Lower bearing of a servo's output shaft, held in an aluminium deck. Origin: top of the deck on the shaft's axis, Z up. Millimetres.
- Deck: counterbore Ø4.5 × 0.4, then Ø3 H7 down to Z −2.4. The bush must never be loose in it.
- Steel shaft Ø1.07, with a Ø1.47 shoulder at Z 1.55. A 50 N push on the shaft must land on the bush after 0.1 of travel.
- Side load 37 N at the upper end; 83 rpm, greased.
- A gear with its underside at Z 1.25 has a recess 0.2 deep, Ø2.0 at its floor, and is to be centred during assembly.
- A wheel beside it sweeps to within 1.06 of the axis, from Z 0.2 to 1.0.
- A sensor below, face at Z −2.4, is centred by its Ø3.05 hole, 0.7 deep.
- 50,000 a year.

Phosphor bronze runs well against greased steel and takes the push: the shoulder's contact ring is 0.57 mm², so 50 N gives 88 MPa.

The flange, Ø4.3 × 0.4 mm, sits flush in the counterbore, out of the wheel's way, and hands the push to the deck. The neck is Ø1.8 mm, which clears the sweeping wheel by 0.16 mm and keeps a 0.35 mm wall. It ends at Z 1.45, so the shoulder lands after 0.1 mm, and it enters the gear's recess to centre it.

The shank is Ø3.02 ± 0.005 mm, tight by 0.005 to 0.025 mm in any H7 hole. It runs 0.6 mm past the deck to centre the sensor. The 1.1 mm bore is 4.45 mm long, which limits the shaft's tilt. Everything is turned from bar in one chucking, so bore and shank are concentric.

CAD program (FreeCAD, mm):

```python
"""Output bush. Origin under its flange."""

import FreeCAD as App
import Part
from FreeCAD import Vector

HIGH_SEAM = 18.3
DECK_T = 1.2
LEAD_IN = 0.3
MESH_FACE = [0.8, 0.8, 1.1, 2.4]
GEAR_GAP = 0.25
SHIM_T = 0.2
BORE_CHAMFER = 0.05
WHEEL_Z = [HIGH_SEAM + SHIM_T + GEAR_GAP * k + sum(MESH_FACE[:k]) for k in range(4)]
BUSH_BORE = 1.1
BUSH_D = 3.0
BUSH_PRESS = 0.02
BUSH_PILOT = 0.6
BUSH_BOSS_H = 1.2
FLANGE_D = 4.3
FLANGE_T = 0.4
NECK_D = 1.8
NECK_SEAT = 0.2
NECK_TOP = WHEEL_Z[1] + NECK_SEAT


def lead_in(d, size=LEAD_IN):
    """The chamfer at the mouth of a hole that runs toward +Z."""
    return Part.makeCone(d / 2 + size, d / 2, size)


shank, flange, neck = (BUSH_D + BUSH_PRESS) / 2, FLANGE_D / 2, NECK_D / 2
foot, top = FLANGE_T - DECK_T - BUSH_BOSS_H - BUSH_PILOT, NECK_TOP - HIGH_SEAM + FLANGE_T
points = [(0, foot), (shank - LEAD_IN, foot), (shank, foot + LEAD_IN), (shank, 0), (flange, 0), (flange, FLANGE_T),
          (neck, FLANGE_T), (neck, top), (0, top), (0, foot)]
profile = Part.Face(Part.makePolygon([Vector(x, 0, z) for x, z in points]))
bush = profile.revolve(Vector(0, 0, 0), Vector(0, 0, -1), 360)

bore = Part.makeCylinder(BUSH_BORE / 2, top - foot, Vector(0, 0, foot))
mouth = lead_in(BUSH_BORE, BORE_CHAMFER)
mouth.Placement = App.Placement(Vector(0, 0, top), App.Rotation(Vector(1, 0, 0), 180))
bush = bush.cut(bore).cut(mouth)

result = bush.removeSplitter()
Part.show(result)
```
